- One piece of a panel saw's table, behind the cut. Datum: x along the cut from the machine's middle, y = 0 on the cut line, rear negative.
- Lies on a steel beam with a 10 mm wall and outer corners of 20 mm radius, from y = -500 to -350, top 20 mm under table level. Nothing supports it nearer to the cut.
- The raised saw passes below it while the beam presses, up to 24 mm under table level, between y = -130 and -95.
- Clamp jaws 70 mm wide pass on either side, centred on x = -940 and x = -500, and need 5 mm of play.
- A 10 mm thick pusher plate travels along the cut line and needs 1 mm of play.
- Boards slide on from wheels at table height behind y = -500; their edges may hang a few millimetres low.
- Worst load: a short workpiece under the pressure beam, 6.5 kN centred on y = -85.
- 20 a year.

The neighbours leave a rectangle: from x = -900 to -540 between the jaws, and from y = -500 to -6. The beam's height makes it 20 mm thick. I cut it by laser from S235 and leave the top bare, since boards would rub paint off.

It juts 344 mm past its beam. The beam's flat top ends at y = -370, where its corner begins, and the worst load acts 285 mm out from there: 6,500 x 285 = 1.85 kN m on 24,000 mm³, or 77 MPa. The edge at the cut then sinks about 2.4 mm: 1.4 mm as the plate bends beyond the flat, 0.25 mm as it bends between the flat's end and its screws, and 0.7 mm because the screws pull the beam's 10 mm wall up by some 0.1 mm. I accept that, because a full-length book spreads the same force over the whole table. Over the saw the plate sinks about 1.7 mm, which leaves 2.3 mm of the 4 mm between them.

Two countersunk M10 screws at y = -425 hold it down. Levering over the end of the flat, 55 mm away, the load pulls each with 16.8 kN. Their heads lie flush, so boards pass over them.

Along the rear edge a bevel is ground, 8 mm deep at 20 degrees, which lifts a hanging board's edge on to the table.

The model, in CadQuery:

```python
"""Rear plate D."""

import math
import cadquery as cq

CLEAR = {3: 3.4, 4: 4.5, 5: 5.5, 6: 6.6, 8: 9, 10: 11, 12: 13.5, 16: 17.5, 20: 22}  # ISO 273, medium

CLAMP_XS = (-2045, -1280, -940, -500, 385, 815, 1260, 2150)
CLAMP_SLOT = 80  # ways for the clamps in the table and the pressure beam
BED_Y = 425
BED_SECTION = (150, 300, 10)
PLATE_T, SLOT = 20, 12
TABLE_BEVEL = (8, 20)  # depth and angle of the rear edge's lead-in
BED_OUT = BED_Y + BED_SECTION[0] / 2
TABLE_EDGE, TABLE_PITCH = 60, 900  # screws from a plate's ends, and their widest pitch

left, right = CLAMP_XS[2] + CLAMP_SLOT / 2, CLAMP_XS[3] - CLAMP_SLOT / 2


def table_screws():
    first, last = left + TABLE_EDGE, right - TABLE_EDGE
    spans = math.ceil((last - first) / TABLE_PITCH)
    return [round(first + (last - first) * i / spans) for i in range(spans + 1)]


drop, angle = TABLE_BEVEL
profile = [
    (-SLOT / 2, 0),
    (-SLOT / 2, -PLATE_T),
    (-BED_OUT, -PLATE_T),
    (-BED_OUT, -drop),
    (drop / math.tan(math.radians(angle)) - BED_OUT, 0),
]

result = (
    cq.Workplane("YZ", origin=(left, 0, 0))
    .polyline(profile)
    .close()
    .extrude(right - left)
    .copyWorkplane(cq.Workplane("XY"))
    .pushPoints([(x, -BED_Y) for x in table_screws()])
    .cskHole(CLEAR[10], 23, 90)
)
```
